An oil damper on a small robot's wheel hangs from this cap, which also closes its tube. Above, a spherical bearing with an outer ring 13 mm across and 6 mm wide sits on a 5 mm bolt, in a fork 8.2 mm wide. The fork's floor is 11 mm from the bolt's centre and runs into the cheeks with 3.5 mm radii; the cheeks reach 8 mm below the bolt's centre. The damper leans up to 9 degrees along the bolt, and swings about it until its top tips 29 degrees toward the floor. Below, the tube has an M18x1 outside thread and a 13 mm bore, its end face lies 14 mm under the bearing's centre, and a 13 x 1.5 mm O-ring must seal it. The load is 600 N, push or pull, outdoors at times. We need 600 a year.

Thread, seal seat and body share one axis, so the cap is turned from 6061 bar. The eye's flats are then milled and its hole reamed in a jig.

The eye is 18 mm across and only 4 mm thick, so that it can tilt between the cheeks. Its corners, rounded to 6 mm, reach 3 × √2 + 6 = 10.24 mm from the bolt's centre, so they stay at least 0.75 mm clear of the flat of the fork's floor however the damper swings about the bolt. The floor's radii come nearer: at 29 degrees of swing and 9 of lean the eye's edge lies 9.63 mm toward the floor and 2.98 mm to the side, which leaves 3.5 - √((9.63 - 7.5)² + (2.98 - 0.6)²) = 0.3 mm. Its bore is 12.96 mm, a press fit for the bearing. That leaves 2.5 mm of wall, and a 600 N pull gives 600 / (2 × 2.5 × 4) = 30 MPa.

The wider part, 22 mm across, starts 11 mm below the bolt. At 9 degrees of lean the metal below the eye still passes about 1 mm under the cheeks.

Inside, 8 mm of M18x1 thread ends in a 2 mm relief, so the cap screws down until it meets the tube's end. A recess 16 mm across and 1.2 mm deep then squeezes the 1.5 mm O-ring by 0.3 mm. Anodising protects the outside.

CAD program (CadQuery, mm):

```python
"""Shock cap."""

import cadquery as cq

SMALL_PRESS = 0.04
EYE_D = 18
EYE_W = 4
EYE_NECK = 10.5
EYE_CORNER = 6
EYE_RING = (13, 6)
EYE_SEAT = EYE_RING[0] - SMALL_PRESS
BODY_D = 18
BODY_PITCH = 1
BODY_TOP = -14
SHOCK_CAP_D, SHOCK_CAP_TOP, SHOCK_CAP_END, CAP_RING = 22, -11, -24, (16, 1.2)


def shock_eye_features(body):
    y = (EYE_W + EYE_D) / 2
    sides = cq.Workplane("XY").pushPoints([(0, y), (0, -y)]).box(2 * EYE_D, EYE_D, 2 * EYE_NECK)
    seat = cq.Workplane("XZ").circle(EYE_SEAT / 2).extrude(EYE_W / 2, both=True)
    return body.cut(sides).cut(seat)


r, outer, thread, relief = EYE_D / 2, SHOCK_CAP_D / 2, BODY_D / 2, 2 * BODY_PITCH
cap = (
    cq.Workplane("XZ")
    .moveTo(0, r)
    .lineTo(r - EYE_CORNER, r)
    .tangentArcPoint((r, r - EYE_CORNER), relative=False)
    .lineTo(r, SHOCK_CAP_TOP)
    .lineTo(outer - 1, SHOCK_CAP_TOP)
    .lineTo(outer, SHOCK_CAP_TOP - 1)
    .lineTo(outer, SHOCK_CAP_END)
    .lineTo(thread, SHOCK_CAP_END)
    .lineTo(thread, BODY_TOP - relief)
    .lineTo(thread + 0.2, BODY_TOP - relief)
    .lineTo(thread + 0.2, BODY_TOP)
    .lineTo(CAP_RING[0] / 2, BODY_TOP)
    .lineTo(CAP_RING[0] / 2, BODY_TOP + CAP_RING[1])
    .lineTo(0, BODY_TOP + CAP_RING[1])
    .close()
    .revolve(360, (0, 0, 0), (0, 1, 0))
)

result = shock_eye_features(cap)
```
